- Job: hold the moving end of a tension spring that pulls a floating bumper ring back to centre.
- Datum: underside of the ring, which is 3 mm aluminium with a 4.5 mm hole for an M4 screw from above.
- The spring's line runs 13 mm below the datum.
- Spring: 1.8 mm wire, coil 15 mm outside, 51 mm free length inside its hooks, 2.8 N/mm. About 30 N is wanted at rest.
- Its other hook goes round a fixed 7 mm neck, whose axis is 55 mm away.
- The ring moves up to 10 mm, which raises the pull to about 60 N; the hook turns a little on the post each time.
- Indoor floor dust and some damp.
- Three per robot, 60 a year.

The neck diameter sets the spring's stretch. With 7 mm here as well, the hooks stand 55 + 3.5 + 3.5 = 62 mm apart inside, so the pull is 11 × 2.8 = 31 N.

The post is a 10 mm bobbin, 17 mm long, turned and parted off from bar. A 3 mm groove centred 13 mm from the seat takes the 1.8 mm wire with room to swivel, and a 2.5 mm head keeps the hook on. Stainless steel needs no plating, which the moving hook would wear through.

A blind M4 thread, 10 mm deep, opens at the seat. Its drill runs on into the neck, leaving a ring of 7 by 3.3 mm. At 60 N, 1.5 mm from the groove's shoulder, that section sees about 3 MPa.

CAD program (CadQuery, mm):

```python
"""Ring post, built upside down: z runs down from its seat on the underside of the ring."""

import math
import cadquery as cq

RING_Z = 184
CENTRING_Z = 171
POST_D, POST_NECK, POST_GROOVE, POST_HEAD, POST_THREAD = 10, 7, 3, 2.5, 10
TAP_DRILL = {3: 2.5, 4: 3.3, 5: 4.2, 6: 5, 8: 6.8}
PITCH = {3: 0.5, 4: 0.7, 5: 0.8, 6: 1, 8: 1.25}


def tan(angle):
    return math.tan(math.radians(angle))


def turned(*points):
    """A round piece from half its section, as (diameter, z)."""
    return cq.Workplane("XZ").polyline([(d / 2, z) for d, z in points]).close().revolve(360, (0, 0, 0), (0, 1, 0))


def tapped(d, depth):
    """Blind thread, up from z = 0; the drill goes three pitches deeper."""
    core, bottom = TAP_DRILL[d], depth + 3 * PITCH[d]
    return turned((0, -1), (d, -1), (d, depth), (core, depth), (core, bottom), (0, bottom + core / 2 / tan(59)))


def post_length(seat_z):
    return seat_z - CENTRING_Z + POST_GROOVE / 2 + POST_HEAD


seat_z = RING_Z

end = post_length(seat_z)
groove = (end - POST_HEAD - POST_GROOVE, end - POST_HEAD)
post = turned((0, 0), (POST_D, 0), (POST_D, groove[0]), (POST_NECK, groove[0]), (POST_NECK, groove[1]), (POST_D, groove[1]),
              (POST_D, end - 0.5), (POST_D - 1, end), (0, end))

result = post.cut(tapped(4, POST_THREAD))
```
